The rear drive of a toy car lies in open-topped cradles moulded into its lower shell. One cover must hold it all down. Datum: the middle of the axle's axis; x along the axle, y toward the tail, z up.
- Two screw bosses, 3.2 mm across, tops at z = 6: (-7.5, -6) and (13, -15). Screws are 1.7 mm.
- Gear pins, 1 mm, at z = 0: cradles at x = -1.2 and 8.6 on y = -14.1, and x = 3.6 and 13.4 on y = -7.05. Tooth forces lift a pin with up to 3.4 N.
- Axle, 2 mm: cradles at x = -3 and 15.5. It must turn freely.
- Gear teeth reach z = 5.63.
- Motor: 6 mm across, along x from -17.3 to -2.3, on y = -21.15, z = 0. It must not turn or rattle.
- Slide switch, 8.5 x 3.7 mm, centred on (0, 7.5), its back at z = -2.6. Pushing the lever must not lift it.
- 100,000 a year.

A 1 mm ABS plate lies on the two bosses and passes 0.37 mm above the gear teeth. Rings 1.2 mm deep fit over the bosses and locate it before the screws go in.

Everything else hangs from the plate as fingers. Four reach down to the tops of the gear pins, because under load the gears would otherwise climb out of their cradles. Two more stop 0.1 mm above the axle, so they keep it in without braking it. Two saddles close over the motor, and a foam pad 4 mm thick, squeezed to 3 mm between plate and can, stops it turning or rattling. Two arms run out over the switch, with legs that end 0.2 mm above its back.

All fingers point the same way and taper by 0.6°, so the cover is moulded without slides and is fed at the middle of the plate. One piece replaces separate clips for pins, axle, motor and switch.

The part in CadQuery (millimetres):

```python
"""Gearbox cover. The brief's datum, the middle of the axle's axis, lies at (0, AXLE_Y, AXLE_Z)."""

import math
import cadquery as cq

AXLE_Y, AXLE_Z = 62.5, 20  # the axle's axis
BELLY = 13
WALL = 0.9
FLOOR = BELLY + WALL
RIB_DRAFT = 0.6
CLEAR_D = 1.9
BOSS_D = 3.2
MODULE = 0.3
PINION_TEETH = 11
GROUND_TEETH = 36
GEAR_PLAY = 0.1
DRIVE_MOTOR = (6, 15, 0.8, 4, 2.2)
KEEPER_GAP = 0.2  # between the legs and the back of the switch, which is pressed into its pocket
AXLE_D = 2
STAGE_Y = MODULE * (PINION_TEETH + GROUND_TEETH) / 2
COVER_T = 1
GEAR_FLOAT = 0.15
STAGES = [(x, AXLE_Y - (2 - k) * STAGE_Y) for k, x in enumerate((0, 4.8, 8.8))]  # where each of the three wheels begins
DRIVE_X, DRIVE_Y = -2.3, AXLE_Y - 3 * STAGE_Y
DOUBLE_L = 7.4
GEAR_PIN_D = 1
CRADLE_L = 2.1
SADDLES = (DRIVE_X - 2.5, DRIVE_X - 12.5)
AXLE_CRADLES = (-3, 15.5)
GEARBOX_TOP = 26
GEARBOX_SCREWS = [(-7.5, 56.5), (13, 47.5)]
SWITCH_Y = 70
SLIDE_SWITCH_L = 8.5
SLIDE_SWITCH_H = 3.5


def drafted(x0, x1, y0, y1, z0, z1, taper=RIB_DRAFT):
    """A rib or pocket that has these sizes at z0 and narrows toward z1."""
    width, depth = abs(x1 - x0), abs(y1 - y0)
    narrowing = 2 * abs(z1 - z0) * math.tan(math.radians(taper))
    return (
        cq.Workplane("XY", origin=((x0 + x1) / 2, (y0 + y1) / 2, z0))
        .rect(width, depth)
        .workplane(offset=z1 - z0)
        .rect(width - narrowing, depth - narrowing)
        .loft(ruled=True)
    )


def pin_seats():
    """Middle of each gear pin's two cradles, and which way its seat is open."""
    return [(x + DOUBLE_L / 2 + way * (DOUBLE_L / 2 + GEAR_FLOAT + CRADLE_L / 2), y, -way) for x, y in STAGES[:2] for way in (-1, 1)]


def bore(d, z0, z1, lead=0.3):
    """A bore along z with a lead-in at z0."""
    way = math.copysign(1, z1 - z0)
    return (
        cq.Workplane("XZ")
        .polyline([(0, z0), (d / 2 + lead / 2, z0), (d / 2, z0 + way * lead), (d / 2, z1), (0, z1)])
        .close()
        .revolve(360, (0, 0, 0), (0, 1, 0))
    )


left, right, saddle, keeper_x = SADDLES[1] - 1.4, AXLE_CRADLES[1] + 1.4, DRIVE_MOTOR[0] / 2 + 1.1, SLIDE_SWITCH_L / 2 - 0.1
(near_x, near_y), (far_x, far_y), pilot_d = *GEARBOX_SCREWS, BOSS_D + GEAR_PLAY

top = cq.Workplane("XY", origin=(0, 0, GEARBOX_TOP))
keeper_l = SWITCH_Y - AXLE_Y + 1.3
cover = (
    top.polyline([
        (left, DRIVE_Y - saddle - 0.4),
        (DRIVE_X, DRIVE_Y - saddle - 0.4),
        (far_x + 2, far_y - 2),
        (right, AXLE_Y),
        (right, AXLE_Y + 2.5),
        (-keeper_x - 1.2, AXLE_Y + 2.5),
        (near_x - 2, near_y),
        (near_x, DRIVE_Y + saddle + 0.4),
        (left, DRIVE_Y + saddle + 0.4),
    ])
    .close()
    .extrude(COVER_T)
    .edges("|Z")
    .fillet(1)
)
cover = cover.union(
    top.pushPoints([(way * keeper_x, SWITCH_Y + 1.3 - keeper_l / 2) for way in (1, -1)])
    .rect(2.4, keeper_l)
    .extrude(COVER_T)
)
cover = cover.union(top.pushPoints(GEARBOX_SCREWS).circle(pilot_d / 2 + WALL).extrude(COVER_T))
cover = cover.cut(top.pushPoints(GEARBOX_SCREWS).circle(CLEAR_D / 2).extrude(COVER_T))

# a pilot fits over each screw's boss
pilot = (
    cq.Workplane("XY", origin=(0, 0, GEARBOX_TOP - 1.2))
    .circle(pilot_d / 2 + WALL)
    .extrude(1.2)
    .cut(bore(pilot_d, GEARBOX_TOP - 1.2, GEARBOX_TOP))
)
for x, y in GEARBOX_SCREWS:
    cover = cover.union(pilot.translate((x, y, 0)))

# fingers shut the cradles of the pins and the axle and keep the switch in its pocket; two saddles hold the motor
for x, y, way in pin_seats():
    cover = cover.union(drafted(x + way * 0.3 - 0.55, x + way * 0.3 + 0.55, y - 1.2, y + 1.2, GEARBOX_TOP, AXLE_Z + GEAR_PIN_D / 2))
for x in AXLE_CRADLES:
    cover = cover.union(drafted(x - 0.55, x + 0.55, AXLE_Y - 2, AXLE_Y + 2, GEARBOX_TOP, AXLE_Z + AXLE_D / 2 + GEAR_PLAY))
for x in (keeper_x, -keeper_x):
    cover = cover.union(drafted(x - 0.65, x + 0.65, SWITCH_Y - 1, SWITCH_Y + 1, GEARBOX_TOP, FLOOR + SLIDE_SWITCH_H + KEEPER_GAP))
for x in SADDLES:
    cover = cover.union(drafted(x - 0.55, x + 0.55, DRIVE_Y - saddle, DRIVE_Y + saddle, GEARBOX_TOP, AXLE_Z + 0.2))
motor = (
    cq.Workplane("YZ", origin=(DRIVE_X - DRIVE_MOTOR[1], DRIVE_Y, AXLE_Z - 0.03))
    .circle(DRIVE_MOTOR[0] / 2)
    .extrude(DRIVE_MOTOR[1])
)
cover = cover.cut(motor)

result = cover
```
